We need 800 covers a year to close the greased bearing eyes of a robot's levelling rods. The eye's machined face is zero. Its bore is 54.96 mm, sized for the bearing that is pressed in deeper down, and six M5 threads stand on a 70 mm circle in a face about 86 mm across. Inside, a turning washer 39 mm across comes up to 2 mm below the face and must not touch. Fresh grease is pumped in until a relief valve opens at up to 0.35 bar. Dust and the odd knock come from outside.

Grease pressure is no load worth naming: 0.035 N/mm² over the 55 mm bore is 83 N for six screws. Knocks, dust and a true fit decide the shape.

The disc is 84 mm across and 6 mm thick, so it stays inside the rim of the eye and still leaves 4 mm of steel outside the 5.5 mm screw holes. A 3 mm spigot centres it. At 54.96 mm, the same as the bore, it would have no clearance: the bore may come out 0.015 mm smaller, and then a spigot on size jams. So the spigot is turned to 54.90 mm, +0/-0.05, which leaves 0.045 to 0.125 mm across the bore. The disc, screwed flat on the eye's face, keeps the dust out.

The spigot is hollowed to 44 mm, level with the eye's face. That leaves the washer 2.5 mm at its rim and 2 mm in front. The cover is C45, turned from both ends, drilled on the mill and blackened.

CAD program (build123d, mm):

```python
"""Rod cover."""

import math
from collections import namedtuple
from build123d import *

Cut = namedtuple("Cut", "kind way level spots d depth core keep pitch turn", defaults=(6, 0, 0, 0, Location()))
Bearing = namedtuple("Bearing", "name bore od width cup collar seal grams")


def polar(radius, angle, centre=(0, 0)):
    return (centre[0] + radius * math.cos(math.radians(angle)), centre[1] + radius * math.sin(math.radians(angle)))


def ring(circle, count, start=0, centre=(0, 0)):
    return [polar(circle / 2, start + 360 * k / count, centre) for k in range(count)]


def corners(a, b, centre=(0, 0)):
    return [(centre[0] + i * a, centre[1] + j * b) for i, j in ((1, 1), (-1, 1), (-1, -1), (1, -1))]


def oblong(length, width, radius, centre=(0, 0)):
    return [(*corner, radius) for corner in corners(length / 2, width / 2, centre)]


WAYS = {"+X": (1, 0, 0), "-X": (-1, 0, 0), "+Y": (0, 1, 0), "-Y": (0, -1, 0), "+Z": (0, 0, 1), "-Z": (0, 0, -1)}
PITCH = {3: 0.5, 4: 0.7, 5: 0.8, 6: 1, 8: 1.25, 10: 1.5, 12: 1.75, 16: 2, 20: 2.5}
DRAFT = 1.5
LEAD_IN = 0.8
SLIP = 0.1  # off the bearing's 55 mm: the spigot is turned to 54.90 +0/-0.05, for an eye bored to 54.96 +/-0.015
ROD_BEARING = Bearing("32006", 30, 55, 17, 13, 35, 7, 170)
ROD_COVER_CIRCLE = 70
Turned = namedtuple("Turned", "outside inside cuts", defaults=((), ()))


def steps(z, *runs):
    """From z upward; each run is (diameter, the z where it ends)."""
    points = []
    for d, end in runs:
        points += [(d, z), (d, end)]
        z = end
    return points


CAP_T = 6
CAP_D = 84


def bearing_cover(bearing, d, circle):
    return Turned(steps(-3, (bearing.od - SLIP, 0), (d, CAP_T)), steps(-3, (bearing.od - 11, 0), (0, CAP_T)), [Cut("hole", "+Z", CAP_T, ring(circle, 6), 5.5, CAP_T)])


ROD_COVER = bearing_cover(ROD_BEARING, CAP_D, ROD_COVER_CIRCLE)


def point(way, level, spot):
    """The place of a spot on the face at `level` that looks along `way`."""
    axis = "XYZ".index(way[1])
    return (*spot[:axis], level, *spot[axis:])


def facing(way, level, spot=(0, 0)):
    """A frame on that face, with its z looking out."""
    return Plane(point(way, level, spot), x_dir=(0, 1, 0) if way[1] == "X" else (1, 0, 0), z_dir=WAYS[way]).location


def rounded(points):
    """A polygon; a third number rounds that corner."""
    with BuildSketch(mode=Mode.PRIVATE) as sketch:
        with BuildLine():
            Polyline(*[p[:2] for p in points], close=True)
        make_face()
        for x, y, radius in (p for p in points if len(p) > 2):
            fillet(sketch.vertices().sort_by_distance((x, y, 0))[0], radius)
    return sketch.sketch.face()


def spun(profile, at=Location()):
    """A solid of revolution from (radius, z) corners."""
    with BuildPart(mode=Mode.PRIVATE) as solid:
        revolve(Plane.XZ * rounded(profile), Axis.Z)
    return at * solid.part.solid()


def drafted(face, length, way, angle=DRAFT):
    """A face drawn out along `way`, narrowing by the draft."""
    solid = Solid.extrude(face, Vector(way) * length)
    walls = [f for f in solid.faces() if abs(f.normal_at().dot(Vector(way))) < 0.5]
    return solid.draft(walls, Plane(face.center(), z_dir=way), angle) if angle else solid


def block(plan, z0, z1, edge=0, angle=DRAFT):
    """A cast body with this plan, drafted from z0 toward z1, where its edge is rounded."""
    with BuildPart(mode=Mode.PRIVATE) as body:
        add(drafted(Pos(0, 0, z0) * rounded(plan), abs(z1 - z0), (0, 0, 1 if z1 > z0 else -1), angle))
        if edge:
            fillet(body.faces().sort_by(Axis.Z)[-1 if z1 > z0 else 0].edges(), edge)
    return body.part.solid()


def tap_drill(cut):
    """Diameter and depth of the hole under a thread."""
    pitch = cut.pitch or PITCH[cut.d]
    return round(cut.d - pitch + 0.01, 1), cut.depth + 3 * pitch


def cutter(cut):
    """What one feature takes away, with its face on z = 0."""
    if isinstance(cut.d, tuple):
        return block(oblong(*cut.d), 0, cut.depth, angle=0)
    r, low = cut.d / 2, -cut.depth
    if cut.kind == "face":
        return spun([(cut.keep / 2, 0), (r, 0), (r, cut.depth), (cut.keep / 2, cut.depth)])
    if cut.kind == "tap":
        core, deep = tap_drill(cut)
        return spun([(0, 0), (r, 0), (r, low), (core / 2, low), (core / 2, -deep), (0, -deep)])
    mouth = {"seat": LEAD_IN, "sunk": (cut.core - cut.d) / 2}.get(cut.kind)
    return spun([(0, 0), *([(r + mouth, 0), (r, -mouth)] if mouth else [(r, 0)]), (r, low), (0, low - 0.3 * cut.d * (cut.kind in ("blind", "sunk")))])


def machine(cuts):
    """Takes the machined features off the part that is being built."""
    for kinds in (("face",), ("bore",), ("seat", "hole", "blind", "sunk", "ream", "dowel"), ("pilot", "tap")):
        tools = [cut.turn * facing(cut.way, cut.level, spot) * tool for cut in cuts if cut.kind in kinds for tool in [cutter(cut)] for spot in cut.spots]
        if tools:
            add(tools, mode=Mode.SUBTRACT)


def lathe_profile(piece):
    """The half section as (radius, z), anticlockwise, with its square outer corners chamfered."""
    inside = piece.inside or [(0, piece.outside[0][1]), (0, piece.outside[-1][1])]
    points = [Vector(d / 2, z) for d, z in [*piece.outside, *reversed(inside)]]
    profile = []
    for before, here, after in zip(points[-1:] + points, points, points[1:] + points[:1]):
        come, go = here - before, after - here
        size = min(LEAD_IN, 0.4 * come.length, 0.4 * go.length)
        square = here.X > 0 and come.normalized().cross(go.normalized()).Z > 0.9
        profile += [here - come.normalized() * size, here + go.normalized() * size] if square else [here]
    return [(p.X, p.Y) for p in profile]


piece = ROD_COVER

with BuildPart() as part:
    with BuildSketch(Plane.XZ):
        Polygon(*lathe_profile(piece), align=None)
    revolve(axis=Axis.Z)
    machine(piece.cuts)

result = part.part
```
